- Needed: 20,000 a year. Insulates the rear end of a motor's stator, carries the coils' terminals and holds a circuit board.
- Datum: the iron's rear face, on the axis.
- Six teeth, 7 mm wide, every 60° from 0°; 0.25 mm slot liners stand 1 mm out. Holes of 2 mm at radius 24, at 60, 180 and 300°.
- Coils lie between radii 15.25 and 21.65 mm. The wire, 0.72 mm thick, crosses from layer to layer here and builds up 4.75 mm.
- Twelve 1 mm pins at radius 23.8, 15° to each side of every tooth, take the coil ends, soldered with an iron.
- Board: 1.6 mm thick, front face at 8 mm, with 1.6 mm holes at radius 23.9, at 90, 210 and 330°.
- A grommet's foot needs the iron free beyond 24.6 mm at 270°.
- Housing bosses, 5 mm wide, on radius 25.5 at 0, 120 and 240°; inner sides at radius 23.
- Up to 130 °C.

Terminals, board supports and coil formers all need fixed places on the iron, so one moulding in PA6-GF30 carries them.

- A 1.2 mm ring with six arms encloses the liners' ends. Formers stand 1.6 mm high, and cheeks reach 6.85, 0.5 over the crossing wires and 1.15 below the board.
- Each pin is pressed into a boss 2.7 mm across and 4.2 high, whose bore is 0.05 mm under the pin.
- The outer cheeks are only 7.1 mm wide. That leaves about 1.3 mm beside each boss, through which the coil's 0.72 mm wire starts.
- Three posts, 2 × 4 mm, stand behind the slots and stop the board at 8 mm. Their 1.4 mm studs pass through it and are heat-staked into 2.4 mm heads, with no screws.
- A flat cut at 24.6 mm makes room for the grommet's foot.

The model, in build123d:

```python
"""Rear insulator."""

import math
from build123d import *

LEAD_IN = 0.3
TIE_CIRCLE, TIES = 51, 3
TIE_BOSS_D = 5
EXIT_ANGLE = 270  # the leads leave between two coils
SLOTS = 6
TOOTH_W, SHOE_U, FLOOR_U, FLOOR_V = 7, 15, 21.9, 7.7  # along (u) and across (v) a tooth
SLOT_OPEN = 2.4
SLOT_NECK = 15
PEG_D = 1.75
PEG_L = 2.5
PEG_R = 24
LINER_T = 0.25
PLATE_D, PLATE_T, PLATE_GAP, PLATE_PLAY = 50.4, 1.2, 0.6, 0.05  # insulators: the part that lies round the liners' ends
FORMER_T = 1.6
FORMER_R = 0.35
CHEEK_T = 0.95
CHEEK_OVER = 0.5
CHEEK_IN_W = 13.4
CHEEK_REAR_W = 7.1
POST_T, POST_W, POST_H, POST_R = 2, 4, 8, 23.9  # on the yoke, behind the slots
POST_ANGLES = (90, 210, 330)
STUD_D, STUD_HEAD_D, STUD_HEAD_H = 1.4, 2.4, 0.7  # heat-staked over the board
TERMINAL_D, TERMINAL_GRIP, TERMINAL_R, TERMINAL_ANGLE = 1, 0.05, 23.8, 15  # a pin on each side of each tooth
TERMINAL_BOSS_D, TERMINAL_BOSS_H = 2.7, 4.2
MOULD_DRAFT, MOULD_R = 0.6, 0.25
WIRE_PITCH = 0.75
LAYER_TURNS = (8, 7, 7, 7, 7, 7)  # 43 turns
CROSSED = 0.8
BOARD_T = 1.6
FLANGE_U = 24.6
COIL_IN = SHOE_U + LINER_T
COIL_OUT = FLOOR_U - LINER_T
NESTED = WIRE_PITCH * math.sin(math.radians(60))  # from layer to layer, where each turn lies in the groove of two others
FRONT_BUILD, REAR_BUILD = (WIRE_PITCH + (len(LAYER_TURNS) - 1) * step for step in (NESTED, CROSSED))
TOOTH_ANGLES = [k * 360 / SLOTS for k in range(SLOTS)]
TIE_ANGLES = [k * 360 / TIES for k in range(TIES)]
TERMINAL_ANGLES = [a + side * TERMINAL_ANGLE for a in TOOTH_ANGLES for side in (-1, 1)]
PEG_ANGLES = [a for a in TOOTH_ANGLES if a not in TIE_ANGLES]
UP = (Align.CENTER, Align.CENTER, Align.MIN)
DOWN = (Align.CENTER, Align.CENTER, Align.MAX)


def turned(angle, u, v=0):
    """The point u along and v across the radius at that angle."""
    c, s = math.cos(math.radians(angle)), math.sin(math.radians(angle))
    return u * c - v * s, u * s + v * c


def around(radius, angles, z=0):
    """Places on a circle, each with its x pointing outward."""
    return [Rot(0, 0, a) * Pos(radius, 0, z) for a in angles]


def slot_corners():
    """One winding slot about the x axis: from the neck along a shoe, a tooth and the yoke, and back."""
    side = [(SLOT_NECK, SLOT_OPEN / 2)] + [turned(180 / SLOTS, u, -v) for u, v in ((SHOE_U, TOOTH_W / 2), (FLOOR_U, TOOTH_W / 2), (FLOOR_U, FLOOR_V))]
    return side + [(x, -y) for x, y in reversed(side)]


def insulator(build, cheek_w):
    """Lies on the stack at z = 0: a ring and six arms round the liners' ends, and over each arm a former between two cheeks, which shut the liners in."""
    arm_w, arm_u = TOOTH_W - 2 * PLATE_PLAY, COIL_IN - CHEEK_T
    with BuildPart() as plate:
        with BuildSketch():
            Circle(PLATE_D / 2)
            with BuildSketch(mode=Mode.SUBTRACT):
                RegularPolygon(FLOOR_U + PLATE_PLAY, SLOTS, major_radius=False, rotation=180 / SLOTS)
                RegularPolygon(slot_corners()[3][0] + PLATE_PLAY, SLOTS, major_radius=False, mode=Mode.INTERSECT)
            with Locations(*around(arm_u, TOOTH_ANGLES)):
                Rectangle(COIL_OUT + CHEEK_T - arm_u, arm_w, align=(Align.MIN, Align.CENTER))
            with PolarLocations(TIE_CIRCLE / 2, TIES):
                Circle(TIE_BOSS_D / 2 + PLATE_GAP, mode=Mode.SUBTRACT)
        extrude(amount=PLATE_T)
        with BuildPart(mode=Mode.PRIVATE) as former:
            with BuildSketch(Plane.YZ.offset(COIL_IN - CHEEK_T / 2)) as bridge:
                with Locations((0, PLATE_T)):
                    Rectangle(arm_w, FORMER_T - PLATE_T, align=(Align.CENTER, Align.MIN))
                fillet(bridge.vertices().group_by(Axis.Y)[-1], FORMER_R)
            extrude(amount=COIL_OUT - COIL_IN + CHEEK_T)
            with BuildSketch(Plane.XY.offset(PLATE_T)):
                with Locations((COIL_IN - CHEEK_T / 2, 0)):
                    RectangleRounded(CHEEK_T, CHEEK_IN_W, 0.3)
                with Locations((COIL_OUT + CHEEK_T / 2, 0)):
                    RectangleRounded(CHEEK_T, cheek_w, 0.3)
            extrude(amount=FORMER_T + build + CHEEK_OVER - PLATE_T, taper=MOULD_DRAFT)
        with PolarLocations(0, SLOTS):
            add(former.part)
        with Locations(*around(PEG_R, PEG_ANGLES)):
            Cylinder(PEG_D / 2, PEG_L, align=DOWN)
        chamfer(plate.edges().group_by(Axis.Z)[0], LEAD_IN)
    return plate.part


staked = True

stud = BOARD_T if staked else BOARD_T + STUD_HEAD_H * (STUD_HEAD_D / STUD_D) ** 2
with BuildPart() as plate:
    add(insulator(REAR_BUILD, CHEEK_REAR_W))
    with BuildSketch(Plane.XY.offset(PLATE_T)):
        with Locations(*around(TERMINAL_R, TERMINAL_ANGLES)):
            Circle(TERMINAL_BOSS_D / 2)
            Circle((TERMINAL_D - TERMINAL_GRIP) / 2, mode=Mode.SUBTRACT)
    extrude(amount=TERMINAL_BOSS_H - PLATE_T)
    with BuildSketch(Plane.XY.offset(PLATE_T)):
        with Locations(*around(POST_R, POST_ANGLES)):
            RectangleRounded(POST_T, POST_W, 2 * MOULD_R)
    extrude(amount=POST_H - PLATE_T, taper=MOULD_DRAFT)
    with Locations(*around(POST_R, POST_ANGLES, POST_H)):
        Cylinder(STUD_D / 2, stud, align=UP)
        if staked:
            with Locations((0, 0, BOARD_T)):
                Cylinder(STUD_HEAD_D / 2, STUD_HEAD_H, align=UP)
    if not staked:
        chamfer(plate.edges().group_by(Axis.Z)[-1], LEAD_IN)
    with Locations((*turned(EXIT_ANGLE, FLANGE_U), 0)):  # a flat for the grommet's foot
        Box(PLATE_D, PLATE_D, 2 * PLATE_T, rotation=(0, 0, EXIT_ANGLE), align=(Align.MIN, Align.CENTER, Align.CENTER), mode=Mode.SUBTRACT)

result = plate.part
```
